Four screws hold a pool cleaner's top panel, two along each long edge. Each pair wants a trim piece that hides it and lifts off for service.

Origin: midway between the two screw wells, which are 224 mm apart and 7 mm wide. "Out" is toward the panel's near edge. The recess is 1.3 mm deep and 248.3 mm long. It reaches 5.65 mm out; inward it reaches 5.65 mm at the ends but only 1.65 mm over the middle 118 mm. The panel is 2.8 mm thick and crowned, dropping 15 mm from the middle to 115 mm along. It also slopes down toward the near edge, by about 16°.

There are 3 mm holes at ±32 mm (2 mm out) and ±96 mm (1.5 mm out). At each end is a slot 5.6 mm wide, from 121.6 to 124.25 mm.

Sun, chlorine, wet hands; the top must stay smooth. 40,000 a year.

Seen from above, this is a glossy dark line along the panel, so I mould it in tinted polycarbonate, which is also tough enough to be prised off and put back. The grade must be UV-stabilised, since plain polycarbonate turns brittle in the sun.

The strip follows the panel's crown and lies flush in the recess, 0.15 mm clear all round. It is 11 mm wide over the screw wells and 7 mm between them. Four pegs of 2.85 mm place it in the holes, so it cannot creep along the recess.

A hook at each end goes down through its slot and catches under the panel by 0.55 mm. The hooks are too short to bend, so the strip itself does. Tilting an end by about 9° over the 28 mm beyond the last peg bows it to a radius of some 180 mm, which is 0.4% strain in 1.3 mm. The barbs point outward and lie open from above beyond the strip's ends, so the mould needs no slides.

Flush and with only 0.15 mm round it, a plain strip couldn't be prised off: no tool gets under, and lifting an end only swings its barb further out. So the inner edge has a notch beside one of the two end pegs, 8 mm long and 1.5 mm deep, and behind it the underside is hollowed by 0.6 mm for another 2 mm, 6 mm wide. A small screwdriver there raises the edge until the fingers can lift the peg, while the hook still holds the end down. At some 3 mm the peg is out of its hole and the 28 mm beyond it have tilted by 6°. The strip falls by more than 5 mm over that length, so its end draws in by 0.5 mm, and the barb, 2.6 mm lower, swings in by another 0.3 mm. That makes 0.8 mm against a catch of 0.55 mm, and the barb comes free. Peeling the strip up from there tilts the other barb in as well.

CAD program (CadQuery, mm):

```python
"""Top strip. Pegs place it, and a hook at each end snaps under the panel.

x points out, y along the panel and z up. The brief's origin, midway between the screw wells, is at x = 38.5, y = 0; the panel's top there is at about z = 251.
"""

import functools
import math
import cadquery as cq

SIDES = (-1, 1)
DECK_Y = (0, 115, 230)
DECK = {0: (257, 243, 226), 40: (251, 236, 211), 80: (235, 219, 186), 120: (209, 197, 173), 160: (175, 170, 153), 200: (123, 127, 127)}  # x: heights
PANEL_WALL = 2.8
STRIP = [(44, -124), (44, 124), (33, 124), (33, 62), (37, 59), (37, -59), (33, -62), (33, -124)]
STRIP_R = 1
STRIP_T, STRIP_PEGS = 1.3, [(40, -96), (40.5, -32), (40.5, 32), (40, 96)]
STRIP_HOOK_X, STRIP_END, STRIP_CATCH = (36, 41), STRIP[1][1], PANEL_WALL + 0.5
PRISE_NOTCH = [(32, 92), (34.5, 92), (34.5, 100), (32, 100)]  # lets a screwdriver in beside one end peg
PRISE_HOLLOW, PRISE_LIP = [(34, 93), (36.5, 93), (36.5, 99), (34, 99)], 0.65  # room for its tip under the strip, and the thickness left above
PRISE_R = 0.5


def prism(corners, start, end):
    """The outline extruded upward."""
    return cq.Workplane("XY", origin=(0, 0, start)).polyline(corners).close().extrude(end - start)


@functools.cache
def deck(depth):
    xs, ys, sections = sorted({s * x for x in DECK for s in SIDES}), sorted({s * y for y in DECK_Y for s in SIDES}), []
    z = [[DECK[abs(x)][DECK_Y.index(abs(y))] for y in ys] for x in xs]
    for i, x in enumerate(xs):
        i0, i1, row = max(i - 1, 0), min(i + 1, len(xs) - 1), []
        for j, y in enumerate(ys):
            j0, j1 = max(j - 1, 0), min(j + 1, len(ys) - 1)
            steep = math.hypot(1, (z[i1][j] - z[i0][j]) / (xs[i1] - xs[i0]), (z[i][j1] - z[i][j0]) / (ys[j1] - ys[j0]))
            row.append(cq.Vector(x, y, z[i][j] - depth * steep))
        foot = [row[-1], cq.Vector(x, ys[-1], 0), cq.Vector(x, ys[0], 0), row[0]]
        top = cq.Edge.makeSpline(row, parameters=list(range(len(row))))
        sections.append(cq.Wire.assembleEdges([top, *(cq.Edge.makeLine(p, q) for p, q in zip(foot, foot[1:]))]))
    return cq.Solid.makeLoft(sections)


@functools.cache
def deck_z(x, y):
    """The height of the deck's top above a point."""
    upright = cq.Edge.makeLine(cq.Vector(x, y, 200), cq.Vector(x, y, 270))
    return max(v.Z for v in upright.intersect(deck(0)).Vertices())


def at_strip_end(corners, side):
    """A section (beyond the strip's end, under the deck) drawn along the hook's width."""
    sections = [
        cq.Wire.makePolygon([cq.Vector(x, side * (STRIP_END + y), deck_z(x, STRIP_END) - depth) for y, depth in corners], close=True)
        for x in STRIP_HOOK_X
    ]
    return cq.Solid.makeLoft(sections, True)


hook = [(-1.4, 0.5), (0.03, 0.7), (0.06, STRIP_CATCH), (0.8, STRIP_CATCH), (0.8, STRIP_CATCH + 0.3), (-0.3, STRIP_CATCH + 1.6), (-1.3, STRIP_CATCH + 1.6)]

strip = prism(STRIP, 130, 270).edges("|Z").fillet(STRIP_R).intersect(deck(0)).cut(deck(STRIP_T - 0.05))
for x, y in STRIP_PEGS:
    strip = strip.union(cq.Workplane("XY", origin=(x, y, deck_z(x, y) - 4.2)).circle(2.85 / 2).extrude(4.2 - 0.8))
for s in SIDES:
    strip = strip.union(cq.Workplane(obj=at_strip_end(hook, s)))

notch = prism(PRISE_NOTCH, 220, 260).edges("|Z and >X").fillet(PRISE_R)
hollow = prism(PRISE_HOLLOW, 220, 260).edges("|Z and >X").fillet(PRISE_R).intersect(deck(PRISE_LIP))
strip = strip.cut(notch).cut(hollow)

result = strip
```
